Both eyes of a show figure are turned by one small servo midway between them. Your part sits on that servo and moves the bar that joins the eyes. Two a year.

Datum: the servo's axis, upright, with z = 0 at the face of its output disc. The disc is 16 mm across, with four M2 threads on a 12 mm circle and a centre pilot 6 mm across and 1 mm high. Each eye has a lever with its pin 18 mm behind the eye's own axis. The bar runs level, and its three pins are shoulder screws with M3 threads 4 mm long, whose shoulders stand on faces at z = 5.5. Below, a fixed shelf lies 0.25 mm under the disc's face.

The servo turns ±25° and stalls at 1 N·m.

For the eyes to turn by the same angle as the servo, the pin must be 18 mm behind the axis, as on the eyes. The part is a flat tapered lever, 5.5 mm thick to bring the pin to the common height. It is printed flat and solid in PETG, without supports.

Round the servo's disc the lever is 18 mm across. The screw heads sit in counterbores that leave 3 mm of plastic beneath, so M2 x 6 screws reach 3 mm into the disc. A recess 6.2 mm wide and 1.2 deep fits over the pilot. The flat underside clears the shelf.

At stall the pin sees 1,000 / 18 = 56 N. The 4 mm hole for its threaded insert has 2.5 mm of wall round it, so that force gives only about 2 MPa beside the hole.

CAD program (build123d, mm):

```python
"""Gaze crank."""

import math
from collections import namedtuple
from functools import cache
from build123d import *

ADD, CUT = Mode.ADD, Mode.SUBTRACT
SIDES = (1, -1)  # left and right
Servo = namedtuple("Servo", "width length thick nose corner horn_d horn_h circle horn_thread case_thread face_hole side_rows side_pitch socket stall speed amps grams")
FACE = Servo(20, 34, 23, 9.5, 3, 16, 3, 12, 2, 2, (7.5, -22), (-4, -17), 8, (-11, 6), 1, 390, 0.9, 23)
PILOT_D = 6
PILOT_H = 1
EAR_GRIP = 3
PLAY = 0.2
FOUR = (45, 135, 225, 315)
CRANK_T = 5.5
EYE_LEVER = 18
CLEAR = {2: 2.4, 2.2: 2.6, 2.5: 2.9, 2.9: 3.4, 3: 3.4, 4: 4.5, 5: 5.5, 6: 6.6}
COUNTERBORE = {2: 4.4, 2.5: 5.2, 2.9: 6.2, 3: 6.2}


def polar(radius, degrees):
    return (radius * math.cos(math.radians(degrees)), radius * math.sin(math.radians(degrees)))


def pegs(places, d, low, high, mode=ADD):
    """A round boss or hole along the Z of each place."""
    with Locations(*[place * Pos(0, 0, (low + high) / 2) for place in places]):
        Cylinder(d / 2, high - low, mode=mode)


def slab(axis, outline, *spans, mode=ADD, at=Location()):
    """An outline, drawn in the two other axes, extruded over each span of this one."""
    for low, high in spans:
        plane = {"x": Plane.YZ.offset(low), "y": Plane.XZ.offset(-high), "z": Plane.XY.offset(low)}[axis]
        plane = Plane(at * plane.location)
        extrude(outline.moved(plane.location), amount=high - low, dir=plane.z_dir, mode=mode)


def hull(*circles):
    """The outline of a belt round circles (u, v, radius), listed anticlockwise."""
    runs = []
    for (u0, v0, r0), (u1, v1, r1) in zip(circles, circles[1:] + circles[:1]):
        out = math.atan2(v1 - v0, u1 - u0) - math.acos((r0 - r1) / math.hypot(u1 - u0, v1 - v0))
        runs.append((Vector(u0 + r0 * math.cos(out), v0 + r0 * math.sin(out)), Vector(u1 + r1 * math.cos(out), v1 + r1 * math.sin(out))))
    edges = []
    for (start, end), (following, _) in zip(runs, runs[1:] + runs[:1]):
        edges.append(Edge.make_line(start, end))
        if (following - end).length > 1e-6:
            edges.append(Edge.make_tangent_arc(end, (end - start).normalized(), following))
    return Face(Wire(edges))


def span(servo):
    """From a servo's middle to the face of its horn or idler."""
    return servo.thick / 2 + servo.horn_h


def horn_screws(at, servo, grip, ends=SIDES, turns=FOUR):
    return [at * Rot(0, 90 - 90 * end, 0) * Pos(*polar(servo.circle / 2, turn), span(servo) + grip) for end in ends for turn in turns]


def screw_holes(places, thread, grip, sunk=0):
    pegs(places, CLEAR[thread], -grip - 1, 0.5, CUT)
    if sunk:
        pegs(places, COUNTERBORE[thread], 0, sunk, CUT)


GAZE_HORN = Pos(0, 0, -span(FACE))


@cache
def make_gaze_crank():
    """Lies on a horn, with an insert for its pin on -X."""
    with BuildPart() as crank:
        slab("z", hull((0, 0, FACE.horn_d / 2 + 1), (-EYE_LEVER, 0, 4.5)), (0, CRANK_T))
        pegs([Location()], PILOT_D + PLAY, 0, PILOT_H + PLAY, CUT)
        screw_holes(horn_screws(GAZE_HORN, FACE, EAR_GRIP, (1,)), 2, EAR_GRIP, CRANK_T)
        pegs([Pos(-EYE_LEVER, 0, 0)], 4, 0, CRANK_T, CUT)
    return crank.part


result = make_gaze_crank()
```
